This piece keeps a turning hose spigot in the nut of a pool cleaner, and guides it. Everything is measured along the axis from the nut's top face.

- Nut, in PP: bore 46.6 to 47 mm, with a snap groove of 48.1 mm centred 6.5 mm down, whose upper flank slopes at 45 degrees and runs out into the bore 4.65 mm down.
- Spigot, in ASA: a flange of 45.6 mm, top face 10.45 mm down. From there the stem tapers from 39.4 mm to 38 mm at its end, 44 mm above the datum. A thrust washer lies 0.05 mm below the flange.
- A hose cuff needs the last 35 mm of the stem.
- The spigot must turn without end and with little friction, with 0.3 to 0.5 mm of end play.
- Owners tug on the hose with up to 150 N; the spigot must stay in.
- Gritty, chlorinated water wets all faces. No grease.
- It is fitted once, by pressing.

We need 50,000 a year.

Running wet and ungreased against ASA suggests acetal, which also has the spring for a snap. The bush is a sleeve with a head.

The sleeve reaches 10.15 mm down, 0.3 mm above the flange. The flange can also sink 0.05 mm to its washer, and under a pull the bush rises 0.11 mm before its bead meets the groove's flank. That makes 0.35 mm of end play, and 0.46 mm under a pull. A sleeve 0.1 mm shorter would leave 0.56 mm under a pull, 0.06 mm too much. Its bore guides the stem over about 12 mm, with 0.25 to 0.3 mm all round, so that fine grit washes through.

A bead of 48 mm holds it in the nut. Its long lower slope leads it in; the upper flank is 45 degrees, to match the groove. It overlaps the nut's bore by 0.59 mm all round, so 150 N bears on 88 mm², or 1.7 MPa.

The head is 54.6 mm across and 4.6 mm high. It stops the sleeve at the right depth and leaves 39 mm of stem for the cuff.

In the mould a core forms the bore without a seam, and two slides form the sleeve with its bead.

The model, in FreeCAD:

```python
"""Swivel bush. The yellow ring: it snaps into the nut, guides the spigot and keeps it in. To pull out, its 45 degree bead must swell the nut all round, with over 1 kN. Z runs up the axis; the nut's top face lies at Z = 417."""

import math

import FreeCAD as App
import Part
from FreeCAD import Vector

NUT_STEP_Z = (398, 402)
NUT_TOP = 417
SWIVEL_BORE_R = 23.3
WASHER_T = 1.5
SWIVEL_FLANGE_T = 3
END_PLAY = 0.3  # above the flange; the gap at the washer adds 0.05, and the bush's rise under a pull 0.11
SPIGOT_ROOT_D = 39.4
BUSH_R, BUSH_HEAD, BUSH_BEAD_Z, BUSH_BEAD = 27.3, 4.6, 410.5, 0.65
WASHER_Z = NUT_STEP_Z[1]
SWIVEL_Z = WASHER_Z + WASHER_T + 0.05


def turned(*corners):
    """A solid of revolution about Z from its corners: (radius, z) or (radius, z, rounding)."""
    points = [Vector(c[0], 0, c[1]) for c in corners]
    edges = []
    ends = []  # where the profile enters and leaves each corner
    for i, c in enumerate(corners):
        p = points[i]
        if len(c) == 2:
            ends.append((p, p, None))
            continue
        rounding = c[2]
        u = (points[i - 1] - p).normalize()
        v = (points[(i + 1) % len(points)] - p).normalize()
        half = u.getAngle(v) / 2
        setback = rounding / math.tan(half)
        middle = p + (u + v).normalize() * (rounding / math.sin(half) - rounding)
        start, end = p + u * setback, p + v * setback
        ends.append((start, end, Part.Arc(start, middle, end).toShape()))
    for i, (start, end, arc) in enumerate(ends):
        if arc:
            edges.append(arc)
        edges.append(Part.LineSegment(end, ends[(i + 1) % len(ends)][0]).toShape())
    return Part.Face(Part.Wire(edges)).revolve(Vector(0, 0, 0), Vector(0, 0, 1), 360)


low, top, bore, r = SWIVEL_Z + SWIVEL_FLANGE_T + END_PLAY, NUT_TOP + BUSH_HEAD, SPIGOT_ROOT_D / 2 + 0.25, SWIVEL_BORE_R

result = turned((bore + 0.5, low), (r - 0.6, low), (r - 0.05, BUSH_BEAD_Z - 1.8), (r + 0.05 + BUSH_BEAD, BUSH_BEAD_Z + 0.3), (r + 0.05 + BUSH_BEAD, BUSH_BEAD_Z + 1.15), (r, BUSH_BEAD_Z + 1.2 + BUSH_BEAD), (r + 0.06, NUT_TOP),
              (BUSH_R, NUT_TOP + 0.15), (BUSH_R - 0.1, top, 2.2), (bore + 1.8, top), (bore - 0.12, top - 2.2), (bore, low + 0.5))
Part.show(result)
```
